This housing closes a servo motor's back, holds its rear bearing and shelters its encoder, reached from behind. IP65; the aluminium body reaches 110 °C. The bearing brings 190 N radially, its spring 300 N axially. 4,000 a year.

Millimetres from shaft axis and body joint; z rearward, y up, x right:
- Body: 130 bore; M5 threads at (±63.5,±38).
- 6205 bearing, 52 outside, z -17 to -2: slides 0.2, mustn't creep.
- Spring, 42 to 51 diameter, behind it to z 1; 20 shaft through.
- Winding and thermistors: 86 inside, to z -11.5.
- Receptacles facing up at (±21,71), z 20: 20 holes, M3 on 22.6 squares.
- Grommets, 5 panel: 14 hole at (21,43), 10 at (-48,0).
- At z 17: encoder, 95 across, M3 at (0,±43); earth, M4 at (44.5,6); cable clip, M4 at (-44,16).
- Cover at z 50: 136 gasket, four M4 on 116 circle, 45°.

One casting combines the bearing seat, the encoder's room and a flat pad for the receptacles. I choose A356, gravity die cast, because it can be heat treated to strengthen its threads; ordinary pressure castings tend to blister in that oven. Aluminium also grows with the body. A steel register would come 130 × 11.5e-6 × 90 = 0.13 mm looser when hot.

The register is turned to 129.96 mm, and its groove squeezes a 2 mm O-ring by 20%. The bearing slides in a 52.02 mm seat, where a second O-ring stops it creeping. A 36 mm hole passes the shaft and leaves a ledge for the spring.

The bulkhead is 5 mm thick to suit the grommets, and six ribs tie the bearing hub to the register. The body screws sit in ears outside the sealed room. About 12 mm of metal under the pad keeps the 9 mm deep M3 holes blind. Inner walls have 2° of draft, outer walls 1°.

The outer edges of the machined pad and cover face have a 0.3 mm chamfer, because left sharp they can cut a hand.

The model, in build123d:

```python
"""Rear housing."""

from math import radians, tan
from build123d import *

FRAME = 142
HALF, BREAK = FRAME / 2, 0.5
EDGE_BREAK = 0.3  # chamfer on the outer edges of pad and cover face, which lie open to the hand
PANEL_W = 88
WAIST_D = 141
PORT_OUT, PORT_ACROSS = 63.5, 38
BORE_D = 130
PORT_PLACES = [Rot(0, 0, a) * Pos(PORT_OUT, s * PORT_ACROSS) for a in (0, 180, 90, 270) for s in (1, -1)]
SIDE_PORTS = PORT_PLACES[:4]
REGISTER_D, REGISTER_L, REGISTER_BORE_D, LEAD_IN = BORE_D - 0.04, 8, 118, 1.5
O_GROOVE_D = 126.8
O_GROOVE_W = 2.65
O_GROOVE_Z = 2.35
RIBS, RIB_T, CAST_R, DRAFT, STOCK = 6, 5, 3, 2, 1.2
LEAN = tan(radians(DRAFT))
REAR_BEARING = (25, 33.6, 52, 15)
REAR_SEAT_D, REAR_HUB_D, REAR_HUB_H, REAR_LIP_D, BULKHEAD_Z = REAR_BEARING[2] + 0.02, 64, 18, 36, 1
CREEP_GROOVE_D = 54.5
CREEP_GROOVE_W = 2
CREEP_GROOVE_Z = -10
REAR_L, PLATE_T, SCALLOP_D = 50, 6, 10.5
ROOM_D, CEILING_Y, BOSS_D, BOSS_Z, SPOT_D, SPOT_DEPTH = 122, 58.5, 10, 17, 10, 1
EARTH_AT = (44.5, 6)
COVER_CIRCLE = 116
COVER_SCREWS = PolarLocations(COVER_CIRCLE / 2, 4, 45).locations
SOCKET_Z = 20
SOCKET_X = 21
SOCKET_PITCH = 22.6
SOCKET_HOLE_D = 20
SOCKET_HOLE_DEPTH = 20
SOCKET_SCREWS = GridLocations(SOCKET_PITCH, SOCKET_PITCH, 2, 2).locations
POWER_WINDOW = ((SOCKET_X, 43), 14, 5)
SENSOR_WINDOW = ((-48, 0), 10, 1.5)
CLIP_AT = (-44, 16)
TETHER_SPAN = 86
TETHER_SCREWS = PolarLocations(TETHER_SPAN / 2, 2, 90).locations
PITCH, CLEAR = {3: 0.5, 4: 0.7, 5: 0.8, 8: 1.25}, {3: 3.4, 4: 4.5, 5: 5.5}
TAPPED = {3: (8, 9), 4: (11, 13), 8: (20, 24)}
CORE_D = {d: round(d - p + 0.01, 1) for d, p in PITCH.items()}
UP = (Align.CENTER, Align.CENTER, Align.MIN)


def section(*points):
    """A half section through (radius, z) points, to be revolved about z."""
    return Plane.XZ * Face(Wire.make_polygon(points))


def tapped_hole(d):
    """A blind tapped hole that runs down from z = 0."""
    (thread, drilled), r = TAPPED[d], CORE_D[d] / 2
    return Solid.revolve(section((0, 0), (d / 2, 0), (d / 2, -thread), (r, -thread), (r, -drilled), (0, -drilled - 0.6 * r)), 360, Axis.Z)


def rounds(part, z, r):
    """The edges about the axis at height z whose radius is about r."""
    return [e for e in part.edges().filter_by(GeomType.CIRCLE) if (e.arc_center - Vector(0, 0, z)).length < 0.01 and abs(e.radius - r) < 1.5]


def register(z, way):
    """The register's outside, from the joint face at z to its tip."""
    r, root, far = REGISTER_D / 2, O_GROOVE_D / 2, O_GROOVE_Z + O_GROOVE_W
    points = [(r, 0), (r, O_GROOVE_Z), (root, O_GROOVE_Z), (root, far), (r, far), (r, REGISTER_L - LEAD_IN), (r - BREAK, REGISTER_L)]
    return [(radius, z + way * along) for radius, along in points]


def ribbed_hollow(hub_d, rib_h, depth=35):
    """The cast room between a bearing hub and the register: its floor is z = 0."""
    with BuildPart() as p:
        hub, ring, lean = hub_d / 2, REGISTER_BORE_D / 2, depth * LEAN
        revolve(section((hub, 0), (ring, 0), (ring + lean, depth), (hub - lean, depth)), Axis.Z)
        with BuildSketch(), PolarLocations((hub + ring) / 2, RIBS, 90):
            Rectangle(ring - hub + 6, RIB_T)
        extrude(amount=rib_h, taper=DRAFT, mode=Mode.SUBTRACT)
        fillet([e for e in p.edges() if e.center().Z < rib_h - 1], CAST_R / 2)
    return p.part


def room_outline(d, boss_d):
    """The encoder's room, with the bosses of the cover screws blended into its wall."""
    with BuildSketch() as s:
        Circle(d / 2)
        with Locations(COVER_SCREWS), Locations((boss_d / 2, 0)):
            SlotCenterToCenter(boss_d, boss_d, mode=Mode.SUBTRACT)
        fillet([v for v in s.vertices() if Vector(v).length > d / 2 - 0.01 and abs(v.Y) > boss_d], 2)
    return s.sketch


def rear_casting():
    """The rear housing with its machining stock; z = 0 is the joint face."""
    top, floor = REAR_L + STOCK, Plane.XY.offset(PLATE_T)
    with BuildPart() as room:
        extrude(room_outline(ROOM_D, BOSS_D + 2 * top * LEAN), amount=top, taper=-DRAFT)
        split(bisect_by=Plane((0, CEILING_Y, 0), z_dir=(0, 1, -LEAN)), keep=Keep.BOTTOM)  # metal under the receptacles' screws
        with Locations(*TETHER_SCREWS, EARTH_AT, CLIP_AT):
            Cone(BOSS_D / 2, BOSS_D / 2 - 0.5, BOSS_Z + STOCK - PLATE_T, align=UP, mode=Mode.SUBTRACT)
        fillet(room.edges().group_by(Axis.Z)[0], CAST_R / 2)
    with BuildPart() as p:
        with BuildSketch(Plane.XY.offset(-STOCK)):
            Circle(WAIST_D / 2)
        extrude(amount=top + STOCK, taper=DRAFT / 2)
        with BuildSketch(floor), Locations(SIDE_PORTS):
            Circle(SCALLOP_D / 2)
        extrude(amount=top, taper=-DRAFT / 2, mode=Mode.SUBTRACT)
        with BuildSketch(Plane.XY.offset(-STOCK)):
            RectangleRounded(FRAME, PANEL_W, 1)
            RectangleRounded(PANEL_W, FRAME, 1)
        extrude(amount=PLATE_T + STOCK, taper=DRAFT / 2)
        with BuildSketch(Plane.XY.offset(-STOCK)):
            Rectangle(PANEL_W, HALF + STOCK + 0.5, align=(Align.CENTER, Align.MIN))
        extrude(amount=top + STOCK, taper=DRAFT / 2)
        for d, h in ((REGISTER_D + 2 * STOCK, REGISTER_L), (REAR_HUB_D + 2, REAR_HUB_H)):
            with BuildSketch(Plane.XY.offset(-STOCK)):
                Circle(d / 2)
            extrude(amount=-h, taper=DRAFT)
        fillet(rounds(p, -STOCK, REGISTER_D / 2 + STOCK), CAST_R / 2)
        add(floor * room.part, mode=Mode.SUBTRACT)
        add(Pos(0, 0, BULKHEAD_Z) * Rot(180, 0, 0) * ribbed_hollow(REAR_HUB_D, REGISTER_L - 1), mode=Mode.SUBTRACT)
        seat, lip, bottom = REAR_SEAT_D / 2 - STOCK, REAR_LIP_D / 2 - STOCK, -REAR_HUB_H - STOCK
        revolve(section((0, bottom), (seat, bottom), (seat + bottom * LEAN, BULKHEAD_Z - STOCK), (lip, BULKHEAD_Z - STOCK),
                        (lip + PLATE_T * LEAN, PLATE_T), (0, PLATE_T)), Axis.Z, mode=Mode.SUBTRACT)
        fillet(rounds(p, BULKHEAD_Z - STOCK, seat), CAST_R / 2)
        for place, d, _ in (POWER_WINDOW, SENSOR_WINDOW):
            with Locations((*place, BULKHEAD_Z)):
                Cone(d / 2, d / 2 + 0.5, PLATE_T - BULKHEAD_Z, align=UP, mode=Mode.SUBTRACT)
    return p.part


seat, pad = REAR_SEAT_D / 2, Plane((0, HALF, SOCKET_Z), x_dir=(1, 0, 0), z_dir=(0, 1, 0))
with BuildPart() as p:
    add(rear_casting())
    # Joint face, register, bearing seat and cover face are machined
    revolve(section((REAR_LIP_D / 2, PLATE_T), (REAR_LIP_D / 2, BULKHEAD_Z), (seat, BULKHEAD_Z), (seat, BREAK - REAR_HUB_H), (seat + BREAK, -REAR_HUB_H),
                    (REAR_HUB_D / 2 + 5, -REAR_HUB_H), (REAR_HUB_D / 2 + 5, -REGISTER_L), *register(0, -1)[::-1],
                    (FRAME, 0), (FRAME, REAR_L), (REAR_LIP_D / 2, REAR_L)), Axis.Z, mode=Mode.INTERSECT)
    with Locations((0, 0, CREEP_GROOVE_Z)):
        Cylinder(CREEP_GROOVE_D / 2, CREEP_GROOVE_W, mode=Mode.SUBTRACT)
    split(bisect_by=pad, keep=Keep.BOTTOM)
    chamfer([e for axis in (Axis.Y, Axis.Z) for e in p.faces().sort_by(axis)[-1].outer_wire().edges()], EDGE_BREAK)
    with Locations(pad), Locations((SOCKET_X, 0), (-SOCKET_X, 0)):
        Hole(SOCKET_HOLE_D / 2, SOCKET_HOLE_DEPTH)
        with Locations(SOCKET_SCREWS):
            add(tapped_hole(3), mode=Mode.SUBTRACT)
    with Locations((0, 0, PLATE_T - SPOT_DEPTH)), Locations(SIDE_PORTS):
        Cylinder(SPOT_D / 2, SPOT_DEPTH, align=UP, mode=Mode.SUBTRACT)
        Hole(CLEAR[5] / 2, PLATE_T)
    with Locations((0, 0, REAR_L)), Locations(COVER_SCREWS):
        add(tapped_hole(4), mode=Mode.SUBTRACT)
    for d, places in ((3, TETHER_SCREWS), (4, [EARTH_AT, CLIP_AT])):
        with Locations((0, 0, BOSS_Z)), Locations(places):
            Cylinder(BOSS_D / 2 + 1, 2 * STOCK, align=UP, mode=Mode.SUBTRACT)
            add(tapped_hole(d), mode=Mode.SUBTRACT)

result = p.part
```
